- Housing of a stove's gas tap, 180,000 a year.
- Datum: centre of the front face; z along the axis towards the knob.
- Inside, a greased brass plug with a 1 in 6 cone turns and seals from z −8 to −26. Its diameter would reach 14 mm at z 0. Its inlet port is at z −19.
- Below, a gas tube 15.9 mm across runs crosswise, its axis 21 mm under the tap's at z −19, with a 4.8 mm hole facing up. A saddle under the tube pulls it up by M3 screws 15 mm to each side. A rubber gasket between tube and tap, 11 mm along the tube and 9 mm across it, is squeezed to 1.6 mm.
- The front takes a cover with M3 screws at x ±14. A cross pin on the spindle lands on the face when the knob is pushed.
- The rear ends at z −45 with an M6 × 0.75 injector, whose shank is 9 mm long. A mixing tube of 17.2 to 17.6 mm bore slips over the last 6 mm.
- Butane at 30 mbar, tested at 150. The cover passes on up to 2 N·m.

A gas seat wants dense, easily cut metal, and the outside has ears and a pad that bar stock would waste. So the body is hot forged in CW617N brass, then turned, milled, drilled and lapped.

The barrel is 19 mm across, which leaves 3 mm of wall at the seat's wide end. The seat runs from z −6 to −27, beyond the plug at both ends, so lapping leaves no step for the plug to catch on.

Underneath, a vee lets the gas tube find its own position. A trough in the vee, 9.4 mm wide, keeps an oblong rubber gasket from turning. Through it a 4.6 mm stub enters the tube's hole and fixes the tap along the tube, and a 2.5 mm inlet runs up through the stub.

The rear is turned to 17 mm for the mixing tube. The ears take the cover's screws; 2 N·m over 28 mm is only about 70 N each.

The part in FreeCAD (millimetres):

```python
"""Tap body."""

from math import cos, radians, sin, sqrt, tan

import FreeCAD as App
import Part
from FreeCAD import Vector

BARREL_D, TAP_L, NOSE_D, NOSE_L, FORGE_STOCK, FORGE_DRAFT = 19, 45, 17, 6, 1, 5
SEAT_D, SEAT_L, TAPER, MOUTH_Z, OUTLET_D = 14, 27, 1 / 6, -6, 5.2
PORT_Z, INLET_D, PAD_DROP, PAD_W, SADDLE_SCREW = -19, 2.5, 17, 11.5, 15
EAR_X, EAR_W, EAR_L, M3_THREAD, M3_DRILL = 14, 8, 11, 7.1, 7.9
TROUGH_W = 9.4
STUB_D = 4.6
STUB_L = 2
GASKET_SEAT = 1.6
JET_THREAD = 6
JET_TAPPED = 10.5
PIPE_D = 15.875
PIPE_DROP = 21


def slope(angle):
    return tan(radians(angle))


def polygon_face(points):
    return Part.Face(Part.makePolygon(points + points[:1]))


def turned(points):
    """The solid of a profile of (radius, z) about z."""
    profile = polygon_face([Vector(r, 0, z) for r, z in points])
    return profile.revolve(Vector(0, 0, 0), Vector(0, 0, 1), 360)


def drill(at, along):
    """The room of a blind M3 thread with a 118 degree point."""
    room = turned([(0, 0), (1.5, 0), (1.5, M3_THREAD), (1.25, M3_THREAD), (1.25, M3_DRILL), (0, M3_DRILL + 1.25 / slope(59))])
    room.Placement = App.Placement(at, App.Rotation(Vector(0, 0, 1), along))
    return room


def seat_r(z):
    return (SEAT_D + z * TAPER) / 2


def section(y, z, width, height, radius, draft):
    """The outline at y of a round-cornered block that narrows away from y = 0."""
    inset = abs(y) * slope(draft)
    x, h, r = width / 2 - radius, height / 2 - radius, radius - inset
    corners = []
    for start, cx, cz in ((0, x, h), (90, -x, h), (180, -x, -h), (270, x, -h)):
        corners.append([
            Vector(cx + r * cos(radians(a)), y, z + cz + r * sin(radians(a)))
            for a in (start, start + 45, start + 90)
        ])
    edges = []
    for corner, following in zip(corners, corners[1:] + corners[:1]):
        edges.append(Part.Arc(*corner).toShape())
        edges.append(Part.LineSegment(corner[2], following[0]).toShape())
    return Part.Wire(edges)


def tap_forging():
    front = FORGE_STOCK
    rib_from, drop = NOSE_L - TAP_L + 0.3, PAD_DROP + FORGE_STOCK
    barrel = Part.makeCylinder(BARREL_D / 2, TAP_L + 2 * FORGE_STOCK, Vector(0, 0, front), Vector(0, 0, -1))
    ears = Part.makeLoft(
        [section(y, front - EAR_L / 2, 2 * EAR_X + EAR_W + 1, EAR_L + 1, 2, FORGE_DRAFT)
         for y in (-EAR_W / 2, 0, EAR_W / 2)],
        True, True,
    )
    rib = Part.makeLoft(
        [section(y, (front + 1.2 + rib_from) / 2, PAD_W + 2 * drop * slope(3), front + 1.2 - rib_from, 3, 3)
         for y in (0, -drop)],
        True, True,
    )
    return barrel.fuse(ears).fuse(rib)


crown, apex = PIPE_D / 2 - PIPE_DROP, PIPE_D / sqrt(2) - PIPE_DROP
tap = tap_forging().common(
    Part.makeBox(3 * EAR_X, 2 * PAD_DROP, TAP_L, Vector(-1.5 * EAR_X, -PAD_DROP, -TAP_L))
)
tap = tap.cut(turned([(NOSE_D / 2 - 1, -TAP_L), (PAD_DROP, -TAP_L), (PAD_DROP, NOSE_L - TAP_L), (NOSE_D / 2, NOSE_L - TAP_L), (NOSE_D / 2, 1 - TAP_L)]))
tap = tap.cut(turned([(0, 0), (seat_r(MOUTH_Z), 0), (seat_r(MOUTH_Z), MOUTH_Z), (seat_r(-SEAT_L), -SEAT_L), (OUTLET_D / 2, -SEAT_L), (OUTLET_D / 2, JET_TAPPED - TAP_L),
                      (JET_THREAD / 2, JET_TAPPED - TAP_L), (JET_THREAD / 2, -TAP_L), (0, -TAP_L)]))

# the gas tube lies in a vee, with the gasket's trough above it
flank = [(-PAD_DROP, apex + PAD_DROP), (apex - TROUGH_W / 2, TROUGH_W / 2), (crown + GASKET_SEAT, TROUGH_W / 2)]
trough = polygon_face([Vector(-PAD_W, y, PORT_Z + z) for y, z in [(y, -z) for y, z in flank] + flank[::-1]])
tap = tap.cut(trough.extrude(Vector(2 * PAD_W, 0, 0)))

port = Vector(0, crown - STUB_L, PORT_Z)
tap = tap.fuse(Part.makeCylinder(STUB_D / 2, STUB_L + GASKET_SEAT, port, Vector(0, 1, 0)))
tap = tap.cut(Part.makeCylinder(INLET_D / 2, STUB_L - crown, port, Vector(0, 1, 0)))

for side in (-1, 1):
    tap = tap.cut(drill(Vector(0, -PAD_DROP, PORT_Z + side * SADDLE_SCREW), Vector(0, 1, 0)))
    tap = tap.cut(drill(Vector(side * EAR_X, 0, 0), Vector(0, 0, -1)))

result = tap.removeSplitter()
Part.show(result)
```
